Each end of a console table needs a cover that hides the drawer runner and stiffens the corner between legs and top. The two legs are 12 mm square steel with 331 mm between them, under a steel top rail. Taking that rail's underside as datum, the drawer front beside it ends 118 mm down, and the cover should line up with it. Its face is flush with the legs' outer faces. The welding jig closes the second leg on the cover, and the rails' welds take up the scatter. Behind it, a bar for the runner begins 7 mm in from those faces and must not be touched. A bump on the tabletop puts about 20 N m into each upper corner of this end, trying to fold it out of square. It is an indoor, painted piece, and 1,000 are needed a year.

A flat sheet is stiff in its own plane, so it can act as a gusset: over a depth of 118 mm, 20 N m becomes a couple of only 170 N at the edges. I use 1.2 mm DC01, laser cut and folded on the press brake.

A flange on all four sides keeps the face flat and gives the TIG stitches a place on the inside, away from the show face. The flanges are 6 mm deep, which leaves 1 mm to the runner bar. They stop short of each other, so the corners are open and need no welding. The panel measures 330.8 x 117.9 mm, which leaves a 0.1 mm seam at each leg and at the top rail. Folding can scatter by more than that, which is why the second leg is closed on the panel in the jig. The folded edges have an outside radius of 2.2 mm, so the seam shows as a groove over 2 mm wide. It stays visible after powder coating; filling and grinding it would risk warping the thin face.

The part in FreeCAD (millimetres):

```python
"""End panel, drawn lying on its show face: length along x, height along y, flanges toward +z.

The origin is the middle of the show face, 59.05 mm below the top rail's underside.
"""

import math

import FreeCAD as App
import Part
from FreeCAD import Vector

DEPTH = 355
BAR = 12
SHEET, BEND_R = 1.2, 1
APRON_H, SEAM = 118, 0.1
END_FLANGE = 6
INNER_D = DEPTH - 2 * BAR
BEND_OUT = BEND_R + SHEET
PANEL_H = APRON_H - SEAM
END_PANEL_L = INNER_D - 2 * SEAM


def channel(width, depth, run):
    """Folded U, by its outside sizes, open toward +z and centred along y."""
    y = -run / 2
    x_out = width / 2
    x_in = x_out - SHEET
    x_bend = x_out - BEND_OUT
    mid_out = BEND_OUT * math.sqrt(0.5)
    mid_in = BEND_R * math.sqrt(0.5)

    def line(x1, z1, x2, z2):
        return Part.LineSegment(Vector(x1, y, z1), Vector(x2, y, z2)).toShape()

    def arc(x1, z1, x2, z2, x3, z3):
        return Part.Arc(Vector(x1, y, z1), Vector(x2, y, z2), Vector(x3, y, z3)).toShape()

    section = Part.Wire([
        line(-x_out, depth, -x_out, BEND_OUT),
        arc(-x_out, BEND_OUT, -x_bend - mid_out, BEND_OUT - mid_out, -x_bend, 0),
        line(-x_bend, 0, x_bend, 0),
        arc(x_bend, 0, x_bend + mid_out, BEND_OUT - mid_out, x_out, BEND_OUT),
        line(x_out, BEND_OUT, x_out, depth),
        line(x_out, depth, x_in, depth),
        line(x_in, depth, x_in, BEND_OUT),
        arc(x_in, BEND_OUT, x_bend + mid_in, BEND_OUT - mid_in, x_bend, SHEET),
        line(x_bend, SHEET, -x_bend, SHEET),
        arc(-x_bend, SHEET, -x_bend - mid_in, BEND_OUT - mid_in, -x_in, BEND_OUT),
        line(-x_in, BEND_OUT, -x_in, depth),
        line(-x_in, depth, -x_out, depth),
    ])
    return Part.Face(section).extrude(Vector(0, run, 0))


length = END_PANEL_L
flange = END_FLANGE

long_folds = channel(PANEL_H, flange, length - 2 * BEND_OUT).rotated(
    Vector(0, 0, 0), Vector(0, 0, 1), 90
)
end_folds = channel(length, flange, PANEL_H - 2 * BEND_OUT)

result = long_folds.fuse(end_folds).removeSplitter()
Part.show(result)
```
